Design the middle piece of a robot wrist, which lets the hand tilt about two crossing axes. Datum: the point where the axes cross; x runs across the palm's thickness, y across its width, z along the forearm.

- Forearm fork: 8.2 mm between its cheeks, with a fixed 5 mm pin along y. This part swings ±60° on the pin, in a bush of 7 mm outside diameter and 8 mm length.
- Hand collar: inner faces at x ±19.3. Its bushes, 5 mm bore and 4 mm long, start there. The collar swings ±35° on two hardened 5 × 12 mm dowels held in this part.
- Worst load: 1,800 N along z, from both wrist actuators at their peak, shared by the two dowels.
- The dowels must sit in this part without play.
- 100 a year, indoors.

The load passes from one central pin to two outer dowels, so the part is a short beam. I mill it from 42CrMo4: a bar 38.2 mm long, 9 mm high and 8 mm wide, with a 12 mm hub in its middle. The width leaves 0.1 mm to each cheek of the fork, and the length 0.2 mm to each side of the collar.

Each dowel carries 900 N at the middle of its bush, 21.3 mm from the centre. Where the hub's 4.2 mm fillet runs out, 5.3 mm from the centre, bending is 900 × 16 = 14,400 N mm and the stress 133 MPa, which is low for this steel.

The hub keeps 2.5 mm round its 6.98 mm bore, into which the bush is pressed. The dowel holes are 4.98 mm and 8.5 mm deep, so the dowels press in too and leave no play. They are reamed in a jig, which keeps them in line and square to the bore.

The part in FreeCAD (millimetres):

```python
"""Wrist cross."""

import FreeCAD as App
import Part
from FreeCAD import Vector

PRESS_FIT = 0.02
WRIST_PIN = 5
WRIST_BUSH = 7
CROSS_ARM = 19.1
CROSS_HALF = 4
FAR = 400  # reach of cutters that pass right through


def edges_along_y(shape):
    """The edges that run from one y face to the other."""
    return [e for e in shape.Edges if abs(e.CenterOfMass.y) < 1e-6 and abs(e.Length - 2 * CROSS_HALF) < 1e-6]


arms = Part.makeBox(2 * CROSS_ARM, 2 * CROSS_HALF, 9, Vector(-CROSS_ARM, -CROSS_HALF, -4.5))
arms = arms.makeFillet(1.5, edges_along_y(arms))
hub = Part.makeCylinder(12 / 2, 2 * CROSS_HALF, Vector(0, -CROSS_HALF, 0), Vector(0, 1, 0))
part = arms.fuse(hub).removeSplitter()
part = part.makeFillet(4.2, [e for e in edges_along_y(part) if 3 < abs(e.CenterOfMass.x) < 5])

bores = [Part.makeCylinder((WRIST_BUSH - PRESS_FIT) / 2, 2 * FAR, Vector(0, -FAR, 0), Vector(0, 1, 0))]
for s in (1, -1):
    bores.append(Part.makeCylinder((WRIST_PIN - PRESS_FIT) / 2, FAR, Vector(s * (CROSS_ARM - 8.5), 0, 0), Vector(s, 0, 0)))
part = part.cut(bores).removeSplitter()

result = part
Part.show(result)
```
